Design the cover that closes the battery bay in the belly of a robotic mower. The pack goes in from below, and the cover holds it up.

Datum is the middle of the bay on the flat belly face:
- The bay is 63 × 146 mm. The pack is 61 × 144 mm and weighs 0.8 kg. Its underside must sit 4 mm above the belly face; foam above presses it down.
- A foam ring, 2 mm thick and 3.4 mm wide, runs round the bay, starting 1.1 mm outside its edge.
- Screw bosses for 2.9 mm screws are at (±39, 0), (±39, ±56) and (0, ±80.5).
- The flat belly ends 41.7 mm behind the datum, and slopes up at about 45° from there.

The joint must keep out a hose jet (IP66). The belly slides over wet grass and stones, so nothing, screw heads included, may hang more than 6 mm below it. An owner may open it every few years. Volume: 40,000 a year.

Sealing decides this part, so the plate must stay flat between its screws. I mould it in PP-GF30, which is stiff and takes up hardly any water, 3 mm thick and 87 × 170 mm overall.

The foam lies in a groove 1.4 mm deep. When the plate meets the belly the 2 mm foam is squeezed by 30%, and no more, however hard the screws are driven.

A rim 1.8 mm thick rises 4 mm into the bay with 0.4 mm of clearance. It centres the hatch before the screws go in, carries the pack at the right height, and stiffens the plate just inside the seal. Nine cross ribs, 14 mm apart, end half a millimetre lower, so the pack rests on the rim.

Eight plain 3.3 mm holes match the bosses. The underside is smooth, but grass can catch on the screw heads. On a square plate edge, an upright step of 3 mm, it would catch as well, so the lower edge has a bevel all round, 1.5 mm wide and 2.5 mm high. That leaves 0.5 mm upright; a bevel 2 mm wide would cut under the screw heads.

At the back the plate overhangs the flat belly by 1.8 mm, which by itself would leave a wedge open to grass when the mower backs; the foam and the screws lie within the flat. A ridge on top of the rear edge, 1.2 mm wide and high and sloped like the belly, fills the wedge but for a slit of 0.4 mm. With the ridge, the rear edge is upright for 1.7 mm. The ridge starts 0.6 mm behind the flat, which is more than the rim's 0.4 mm of clearance, so it can't ride up the slope and hold the plate off the belly.

The model, in build123d:

```python
"""Battery hatch, as it lies in the mower: x runs forward and z up, and the middle of the bay on the belly face is at (-56.5, 0, 62)."""

import math
from build123d import *

def lean(height, draft):
    """How far a drafted wall leans over its height."""
    return abs(height) * math.tan(math.radians(draft))


def both(places):
    """The places and their mirror images on the other side of the mower."""
    return [(x, side * y, *rest) for x, y, *rest in places for side in (1, -1)]


def rect(x0, x1, y0, y1, r=0):
    return [(x0, y0, r), (x1, y0, r), (x1, y1, r), (x0, y1, r)]


def panel(at, length, width, r=0):
    return rect(at[0] - length / 2, at[0] + length / 2, at[1] - width / 2, at[1] + width / 2, r)


WALL = 3.0
RIB = 1.6
DRAFT, FINE = 1.5, 0.6  # degrees on walls; on ribs, bosses and bores
CLEAR_S = 3.3
BELLY_Z = 62
BAY_X = -56.5
BAY_L = 63
BAY_W = 146
HATCH_RIM = 7.5
BAY = panel((BAY_X, 0), BAY_L, BAY_W, 5)
HATCH_SCREWS = [(BAY_X + side * (BAY_L / 2 + HATCH_RIM), y) for side in (-1, 1) for y in (-56, 0, 56)] + both([(BAY_X, BAY_W / 2 + HATCH_RIM)])
GASKET = (1.1, 4.5, 2)  # from and to, outside the bay; thickness
BEVEL = (1.5, 2.5)  # of the plate's lower edge: width and height
RIDGE_X = BAY_X - 41.7 - 0.6  # the rear ridge starts 0.6 behind the end of the flat belly


def outline(corners, z=0.0, grow=0.0):
    """A closed wire through corners (x, y, radius), counter-clockwise, moved outward by grow."""
    spots, bends = [Vector(c[0], c[1], z) for c in corners], []
    for k, spot in enumerate(spots):
        a, b = (spot - spots[k - 1]).normalized(), (spots[(k + 1) % len(spots)] - spot).normalized()
        turn = math.atan2(a.cross(b).Z, a.dot(b))
        out = Vector(a.Y + b.Y, -a.X - b.X) / (1 + a.dot(b))
        spot += out * grow
        r = max(corners[k][2] + math.copysign(1, turn) * grow, 0.3) if len(corners[k]) > 2 and corners[k][2] else 0
        back = r * math.tan(abs(turn) / 2)
        bends.append((spot - a * back, spot + (b - a).normalized() * r * (1 / math.cos(turn / 2) - 1), spot + b * back, r))
    edges = []
    for (start, middle, end, r), after in zip(bends, bends[1:] + bends[:1]):
        edges += [Edge.make_three_point_arc(start, middle, end)] if r else []
        edges.append(Edge.make_line(end, after[0]))
    return Wire(edges)


def blend(*wires):
    """A solid with straight flanks through the wires."""
    return Solid.make_loft(list(wires), ruled=True)


def pad(corners, z0, z1, draft=0.0, grow=0.0):
    """The outline extruded from z0 to z1; with draft it narrows toward z1."""
    if not draft:
        return Solid.extrude(Face(outline(corners, z0, grow)), (0, 0, z1 - z0))
    return blend(outline(corners, z0, grow), outline(corners, z1, grow - lean(z1 - z0, draft)))


def rod(d, z0, z1, at=(0, 0), draft=0.0):
    """A round pad or hole of diameter d at z0; with draft it narrows toward z1."""
    plane = Plane((at[0], at[1], z0), x_dir=(1, 0, 0), z_dir=(0, 0, z1 - z0))
    if not draft:
        return Solid.make_cylinder(d / 2, abs(z1 - z0), plane)
    return Solid.make_cone(d / 2, d / 2 - lean(z1 - z0, draft), abs(z1 - z0), plane)


def rib(a, b, tip, root, width=RIB, draft=FINE):
    """A rib from a to b, of that width at its tip."""
    length, angle = math.dist(a, b), math.degrees(math.atan2(b[1] - a[1], b[0] - a[0]))
    return Pos(*a) * Rot(0, 0, angle) * pad(rect(0, length, -width / 2, width / 2), tip, root, -draft)


def cut(*tools):
    add(list(tools), mode=Mode.SUBTRACT)


with BuildPart() as part:
    edge, seam = HATCH_RIM + 4.5, BELLY_Z - WALL + BEVEL[1]  # the mould parts at the top of the bevel
    add(blend(outline(BAY, BELLY_Z - WALL, edge - BEVEL[0]), outline(BAY, seam, edge), outline(BAY, BELLY_Z + 2, edge - lean(BELLY_Z + 2 - seam, DRAFT))))
    cut(blend(outline(rect(RIDGE_X, 0, -90, 90), BELLY_Z), outline(rect(RIDGE_X - 3, 0, -90, 90), BELLY_Z + 3)))  # room for the belly and its slope; the ridge stays behind it
    cut(pad(BAY, BELLY_Z + 1, BELLY_Z - 1.4, 3, GASKET[1] + 0.6) - pad(BAY, BELLY_Z + 2, BELLY_Z - 2, -3, GASKET[0] - 0.7))  # gasket groove
    add(pad(BAY, BELLY_Z - 1, BELLY_Z + 4, DRAFT, -0.4) - pad(BAY, BELLY_Z, BELLY_Z + 5, -DRAFT, -2.2))
    add([rib((BAY[0][0] + 1.5, y), (BAY[1][0] - 1.5, y), BELLY_Z + 3.5, BELLY_Z - 1) for y in range(-56, 57, 14)])
    cut(*[rod(CLEAR_S, BELLY_Z - 4, BELLY_Z + 1, at) for at in HATCH_SCREWS])

result = part.part
```
